One of four legs under a 67 kg spraying drone, this part joins a side beam to a landing skid and leans 16.5° outward. Measured along its axis from the beam's underside, it sits in a 25.6 mm bore from 14 to 50 mm, with cross holes fore and aft at 24 and 41 mm; a cross-brace grips it at 364 mm with a fore-and-aft hole; and at the foot a fitting with a 25.65 mm bore and a crosswise hole at 513 mm holds it over the skid, a 22.2 mm tube whose axis is at 551 mm. A hard landing pushes up at the skid with 1,065 N, mud and crop chemicals reach it, dealers replace it with hand tools, and 1,200 are needed a year.

Both fittings take a 25.4 mm round tube, so the choice left is wall and alloy. I take 6061-T6 with a 1.6 mm wall, section modulus 670 mm³.

The worst place is the upper socket's mouth, 142 mm inboard of the foot. With no help from the brace, 1,065 N bends it by 152 N m. That gives 226 MPa, and the push along the tube adds 9, against a yield of about 240 MPa. The brace is the reserve.

The tube is 526 mm long and its lower end stands on the skid tube, so the landing load doesn't hang on a screw. It is sawn square and cross-drilled 3.3 mm in a jig, and 4.2 mm tapping screws hold it in its fittings. The upper holes run fore and aft, near the neutral axis of the splay bending. It is anodised.

The model, in CadQuery:

```python
"""Leg."""

import math
import cadquery as cq

PILOT = {3: 2.5, 4: 3.3, 5: 4.2, 6: 5, 2.9: 2.3, 4.2: 3.3}  # tap drills, and pilots of tapping screws
ARM_Z = 565
BEAM_H = 41.275
BEAM_Z0 = ARM_Z - BEAM_H / 2
LEG_SPLAY = 16.5
LEG_D = 25.4
GEAR_WALL = 1.6
SKID_D = 22.225
BRACE_Z = 195
FOOT_D = 32
LEG_AXIS_L = (BEAM_Z0 - FOOT_D / 2) / math.cos(math.radians(LEG_SPLAY))
BRACE_U = (BEAM_Z0 - BRACE_Z) / math.cos(math.radians(LEG_SPLAY))
LEG_HEAD_Z = -14
LEG_SCREWS_Z = (-24, -41)
SKID_TEE_REACH = 48
SKID_TEE_SEAT = SKID_D / 2
TEE_SCREW_IN = 10

LEG_END = SKID_TEE_SEAT - LEG_AXIS_L

tube = (
    cq.Workplane("XY", origin=(0, 0, LEG_END))
    .circle(LEG_D / 2)
    .circle(LEG_D / 2 - GEAR_WALL)
    .extrude(LEG_HEAD_Z - LEG_END)
)

holes_x = (
    cq.Workplane("YZ")
    .pushPoints([(0, z) for z in (*LEG_SCREWS_Z, -BRACE_U)])
    .circle(PILOT[4.2] / 2)
    .extrude(LEG_D, both=True)
)

hole_y = (
    cq.Workplane("XZ")
    .center(0, SKID_TEE_REACH - TEE_SCREW_IN - LEG_AXIS_L)
    .circle(PILOT[4.2] / 2)
    .extrude(LEG_D, both=True)
)

result = tube.cut(holes_x).cut(hole_y)
```
